This plate is the backbone of a small guarded quadcopter: motors, boards and upper deck all fasten to it. 4,000 a year. Positions are from its centre, x across, y to the tail.
- Four motors at (±36.3, ±29.9) mm, each with four M2 screws on a 9 mm circle, at 45 degrees to the line to the centre. Leave a 4.2 mm opening on each motor axis.
- Propellers 50.8 mm across turn above on those axes; block little of their air.
- Six M2 standoffs at (±11.7, ±52) and (±24.2, 0).
- Four M2 board screws at (±18, 0) and (0, ±18).
- A USB socket, 8 x 3 mm, looks down at (0, 13.2).
- A tilting camera, 14 mm wide, dips 0.1 mm in at (0, -45.5).
- A receiver antenna, 3.6 mm square, dips 2.3 mm in at (2.3, 52.8).
- A landing puts 50 N upward on any one motor position.
- No carbon-fibre sheet is available.

The 50 N landing on one motor decides the thickness. I take woven glass-epoxy, the strong sheet that is available, and rout the whole outline with its holes and windows.

An arm is 6 mm wide and starts 28.2 mm from the motor axis. At 2.5 mm thick it sees 50 x 28.2 / 6.25 = 226 MPa, against about 350 MPa for the laminate. At 2 mm it would see 352 MPa. The weave may lie at an angle to the arms, so a load test must confirm the margin.

Each arm ends in a hexagon 14.2 mm across flats, which leaves about 1.6 mm outside the motor holes. Between the propellers the body narrows to 15 mm, so little more than the arms crosses their discs. One window clears the USB socket and one the camera's lower edge, and the others save mass. A notch in the tail makes room for the receiver's antenna. Inside corners are rounded for the cutter.

The part in CadQuery (millimetres):

```python
"""Bottom plate."""

import math
import cadquery as cq

WHEELBASE = 94
ARM_ANGLE = 39.5  # from the cross axis
ROTORS = [("front right", 180 + ARM_ANGLE, 1, -7), ("front left", -ARM_ANGLE, -1, -67),
          ("rear left", ARM_ANGLE, 1, 68), ("rear right", 180 - ARM_ANGLE, -1, -127)]
POST_X, POST_Y, SIDE_POST_X = 11.7, 52, 24.2
POSTS = [(-POST_X, -POST_Y), (POST_X, -POST_Y), (-POST_X, POST_Y), (POST_X, POST_Y), (-SIDE_POST_X, 0), (SIDE_POST_X, 0)]
M2_CLEAR = 2.2
BOTTOM_T, ARM_W, ARM_TIP_AF, WAIST_X = 2.5, 6, 14.2, 7.5
SHAFT_CLEAR_D = 4.2
MOTOR_PCD = 9
STACK_TURN, STACK_PITCH = 45, 25.5
STACK_HOLES = [(a * STACK_PITCH / 2, b * STACK_PITCH / 2) for a, b in ((1, 1), (-1, 1), (-1, -1), (1, -1))]


def polar(radius, angle, origin=(0, 0)):
    return origin[0] + radius * math.cos(math.radians(angle)), origin[1] + radius * math.sin(math.radians(angle))


def corner(before, at, after):
    """Where the radius at a corner (x, y, radius) starts, passes its middle and ends."""
    here = cq.Vector(*at[:2])
    back, on = (cq.Vector(*before[:2]) - here).normalized(), (cq.Vector(*after[:2]) - here).normalized()
    half = back.getAngle(on) / 2
    reach = at[2] / math.tan(half)
    points = here + back * reach, here + (back + on).normalized() * (at[2] / math.sin(half) - at[2]), here + on * reach
    return [(p.x, p.y) for p in points]


def rounded(corners):
    """A closed outline inside corners (x, y, radius)."""
    bends = [corner(corners[k - 1], at, corners[(k + 1) % len(corners)]) for k, at in enumerate(corners)]
    outline = cq.Workplane("XY").moveTo(*bends[-1][2])
    for start, middle, end in bends:
        outline = outline.lineTo(*start).threePointArc(middle, end)
    return outline.close()


def both_sides(half):
    """The corners of a symmetric outline, from those at +x."""
    return [*half, *[(-x, y, r) for x, y, r in reversed(half) if x]]


def on_arm(along, across, angle=ARM_ANGLE):
    return polar(across, angle + 90, polar(along, angle))


def on_board(x, y):
    return on_arm(x, y, STACK_TURN)


MOTOR_HOLES = [polar(MOTOR_PCD / 2, 45 + 90 * k) for k in range(4)]


def arm_corners(angle):
    """One arm with its six-sided tip, anticlockwise from root to root."""
    motor, tip = WHEELBASE / 2, ARM_TIP_AF / math.sqrt(3)
    neck = motor - tip + ARM_W / 2 / math.sqrt(3)
    hexagon = [(*polar(tip, turn, (motor, 0)), 2) for turn in (-120, -60, 0, 60, 120)]
    return [(*on_arm(x, y, angle), r) for x, y, r in [(18.8, -ARM_W / 2, 1.2), (neck, -ARM_W / 2, 1.2), *hexagon, (neck, ARM_W / 2, 1.2), (18.8, ARM_W / 2, 1.2)]]


nose = [(7.3, -53.5, 2), (10.8, -55.8, 3), (14.2, -54.9, 3), (15.8, -51.4, 3), (13.1, -48.2, 2), (13.1, -38.6, 2), (WAIST_X, -34, 2), (WAIST_X, -23, 18)]
flank = [(25.4, -2.6, 2.4), (27.2, 0, 2.4), (25.4, 2.6, 2.4)]
tail = [(WAIST_X, 23, 18), (WAIST_X, 39.5, 18), (16, 51.5, 3), (14, 55, 3), (10.4, 55.5, 3), (5.6, 50, 2)]
long_window = [(0, 2, 1.2), (4.9, 5.5, 1.5), (4.9, 15.7, 2)]
side_window = [(5, 0, 1.2), (10.4, -5.2, 1.5), (13.9, -2.2, 1.5), (13.9, 2.2, 1.5), (10.4, 5.2, 1.5)]
lead_window = [(0, 23, 2), (3.2, 20.9, 1.1), (3.2, 32.2, 1.5), (0, 35.3, 1.5)]
camera_window = [(8.3, -49, 1.1), (8.3, -40.2, 1.5), (4.4, -36.6, 1.2), (1.6, -39.4, 1.5)]
tail_window = [(6.3, 45.8, 1.2), (3.6, 38.6, 1.5)]

plate = rounded(both_sides([*nose, *arm_corners(-ARM_ANGLE), *flank, *arm_corners(ARM_ANGLE), *tail])).extrude(BOTTOM_T)
for turn in (0, 180):
    for window in (both_sides(long_window), side_window, both_sides(lead_window)):
        plate = plate.cut(rounded(window).extrude(BOTTOM_T).rotate((0, 0, 0), (0, 0, 1), turn))
for window in (camera_window, tail_window):
    plate = plate.cut(rounded(both_sides(window)).extrude(BOTTOM_T))

arms = [arm for _, arm, _, _ in ROTORS]
motor_screws = [on_arm(WHEELBASE / 2 + x, y, arm) for arm in arms for x, y in MOTOR_HOLES]
plate = (
    plate.faces(">Z").workplane(origin=(0, 0, BOTTOM_T))
    .pushPoints([*POSTS, *[on_board(*at) for at in STACK_HOLES], *motor_screws])
    .hole(M2_CLEAR)
    .faces(">Z").workplane(origin=(0, 0, BOTTOM_T))
    .pushPoints([polar(WHEELBASE / 2, arm) for arm in arms])
    .hole(SHAFT_CLEAR_D)
)

result = plate
```
